- Bolting point on a crawler base for the middle of the machine that it carries.
- Datum: the rear face of the box beam underneath, and the machine's centre plane.
- The beam is 180 mm deep. Its 6 mm top is flat from 18 mm ahead of the datum; behind that it curves down.
- Machine side: four M20 screws in a row across, 83 mm apart, symmetric, 20 mm ahead of the datum. Its underside lies 20 mm above the beam's top.
- The machine's feet begin 497 mm to either side.
- Load: 10 t on a 30° slope pulls with 49 kN along the slope. Assume that these screws take all of it.
- 200 a year, outdoors.

The beam's top is too thin to thread and already curves down near the screw row, so the threads need a plate of their own. The 20 mm up to the machine's underside sets its thickness, which gives each M20 screw one diameter of thread. Each takes 49 / 4 = 12.3 kN across.

The plate is 372 × 145 mm and reaches 10.5 mm behind the beam. Flush with the beam it would leave only 10 mm of metal behind the holes; now there are 20.5. Ahead of the curve, 116 mm of plate lies on the flat top, with edges to weld along.

S355 welds to the beam without special care. The outline is laser cut, and the four holes are then drilled and tapped. They go right through, but the screws must end within the plate because the beam's top lies beneath.

The part in OpenSCAD (millimetres):

```openscad
// Centre top plate.
//
// The origin is the middle of its underside, on the beam's top, 62 mm ahead of the beam's rear face; y points ahead, z up.

$fn = 96;

HOST_BOLT = 20;
TOP_PLATE = [372, 145, 20];
TOP_HOLE_STEP = 83;
TOP_HOLE_Y = -42;

eps = 0.01;

// A cut plate on z = 0 with through holes.
module drilled_plate(length, width, t, d = 0, holes = [], corner = 3) {
    difference() {
        linear_extrude(t)
            offset(r = corner)
                square([length - 2 * corner, width - 2 * corner], center = true);
        for (p = holes)
            translate([p[0], p[1], -eps])
                cylinder(d = d, h = t + 2 * eps);
    }
}

TOP_HOLES = [for (k = [0:3]) [(k - 1.5) * TOP_HOLE_STEP, TOP_HOLE_Y]];

drilled_plate(TOP_PLATE[0], TOP_PLATE[1], TOP_PLATE[2], HOST_BOLT, TOP_HOLES);
```
